The front cross beam of a tracked carrier ends inboard of each track's middle and needs a support that reaches it from two guide tubes between the wheels. With the track's middle plane and the tubes' flat tops as datums, the tubes lie from 11 to 31 mm on either side; the beam's underside is 25 mm up, its end 38 mm inboard, and its M8 bolts come down at 59 and 109 mm inboard in two rows 28 mm apart. Nuts on a tensioning rod may pass over either tube with their corners 13.6 mm up, the road wheels leave a gap 60 mm wide at the tubes' tops, and a kerb under the track's outer edge, 74 mm outboard, sends 2.53 kN through the joint; 600 a year.

The beam wants 25 mm of height, but the rod's nuts allow only 13.6 mm over the tubes. One stepped bar does both: 25 mm thick under the beam and 12 mm across the tubes, which leaves 1.6 mm below the nuts. The step lies 37 mm inboard, 1 mm past the beam's end, with a 4 mm radius in its corner.

The foot of that radius is the weakest section. The kerb load bends it with 2.53 kN × (74 + 33) mm = 271 N m; 50 × 12 mm has a modulus of 1,200 mm³, so 226 MPa. S355, good for 345 MPa in 25 mm stock, carries that; mild steel, with 225 MPa at that thickness, just doesn't.

The 50 mm width leaves 5 mm to the wheels on each side. The bar is sawn from flat stock and the step milled. The four M8 threads go through the thick part and are tapped after welding, so heat can't shift them. The beam's face stays free of paint.

The part in CadQuery (millimetres):

```python
"""Beam seat."""

import cadquery as cq

TRACK_W, WIDTH = 148, 800
TRACK_Y = (WIDTH - TRACK_W) / 2
PLATE_T = 12
SEAT_W, SEAT_T, SEAT_IN, SEAT_OUT = 50, 25, -122, 32
SEAT_STEP, SEAT_STEP_R = -37, 4
BOLT_ROWS = 28
FRONT_BOLTS_Y = (217, 267)
FRONT_BOLT = (8, 50)


SEAT_BOLT_PLACES = [(way * BOLT_ROWS / 2, y - TRACK_Y) for way in (-1, 1) for y in FRONT_BOLTS_Y]


def make_beam_seat():
    """y runs outboard from the track's middle plane, z up from the guide tubes' tops. A bar across both tubes that reaches inboard between two road wheels; it steps down under the tensioning rod and its nuts."""
    return (
        cq.Workplane("YZ")
        .polyline([(SEAT_IN, 0), (SEAT_OUT, 0), (SEAT_OUT, PLATE_T), (SEAT_STEP, PLATE_T), (SEAT_STEP, SEAT_T), (SEAT_IN, SEAT_T)])
        .close()
        .extrude(SEAT_W / 2, both=True)
        .edges(cq.selectors.NearestToPointSelector((0, SEAT_STEP, PLATE_T)))
        .fillet(SEAT_STEP_R)
        .copyWorkplane(cq.Workplane("XY"))
        .pushPoints(SEAT_BOLT_PLACES)
        .circle(FRONT_BOLT[0] / 2)
        .cutBlind(SEAT_T)
    )


result = make_beam_seat()
```
